- Passes a finger's press through the top of a household cleaning robot to a small switch. Two sit side by side, 26 mm between centres; 120,000 a year.
- Datum: top of the switch's plunger at rest, on the button's axis. The plunger is 3.5 mm across, moves 0.3 mm and needs 1.6 N.
- Cover plate: underside 3.0 mm above the datum, top face at 6.0, sunk to 5.6 round the buttons. Its hole is 21.6 mm across.
- Under the plate, from 0.5 to 3.0 mm, the two buttons share an opening 25 mm wide and 51 mm long. Below that, the room is free down to the circuit board at -4.3 mm.
- It goes in before the plate, can't fall out when the robot is turned over, and never holds the switch down at rest.
- A press near the edge must work, and a finger should find it without looking.
- Indoors, wiped with a damp cloth.

The plate can hold the button captive, so it needs no fastener: a 21 mm cap with a flange 23.8 mm across underneath. The cap has 0.3 mm of air all round in its hole. The flange's top lies at 2.7 mm, 0.3 below the plate, so the plate never presses the switch.

A central stem, 2.8 mm across at its tip, rests on the plunger. When a finger presses the edge, the far side of the flange rises to the plate, and the button then levers the plunger down.

The top stands at 6.2 mm, 0.6 above the sunk face, which a finger can feel. Its rim is chamfered by 0.4 mm.

ABS, injection moulded, can give a clean visible face at this volume. The top is 1.6 mm thick and the skirt 1.2. A solid stem would be 3.0 mm across where it meets the top, nearly twice the top's thickness, and would leave a sink mark in the middle of that face. The stem is therefore a cross of two ribs, 0.8 mm thick where they meet the top, half its thickness, and 0.7 at the tip. The gate sits on the flange, where the plate hides it.

CAD program (CadQuery, mm):

```python
"""Button. Heights count from the floor under the robot; the brief's datum, the top of the plunger, lies at z = 75."""

import cadquery as cq

DECK = 78
TOP = 81
BUTTON_D = 21
BUTTON_PLAY = 0.3  # under the top plate, so that no switch is held down
BUTTON_BOARD_Z = 69.1
BOARD_T, TACT_H = 1.6, 4.3


def turned(*profile):
    """Revolves a profile of (radius, height) about the z axis."""
    return cq.Workplane("XZ").polyline(profile).close().revolve(360, (0, 0), (0, 1))


foot, r, flange = BUTTON_BOARD_Z + BOARD_T + TACT_H, BUTTON_D / 2, DECK - BUTTON_PLAY
button = turned(
    (0, TOP - 1.4),
    (r - 1.3, TOP - 1.4),
    (r - 1.2, flange - 1.2),
    (r + 1.4, flange - 1.2),
    (r + 1.4, flange),
    (r, flange),
    (r, TOP - 0.2),
    (r - 0.4, TOP + 0.2),
    (0, TOP + 0.2),
)

# the stem, a cross of thin ribs that leaves no sink mark in the top
rib = [(-0.35, foot), (0.35, foot), (0.4, TOP - 1.4), (-0.4, TOP - 1.4)]
stem = (
    cq.Workplane("XZ").polyline(rib).close().extrude(2, both=True)
    .union(cq.Workplane("YZ").polyline(rib).close().extrude(2, both=True))
    .intersect(turned((0, foot), (1.4, foot), (1.5, TOP - 1.4), (0, TOP - 1.4)))
)

result = button.union(stem)
```
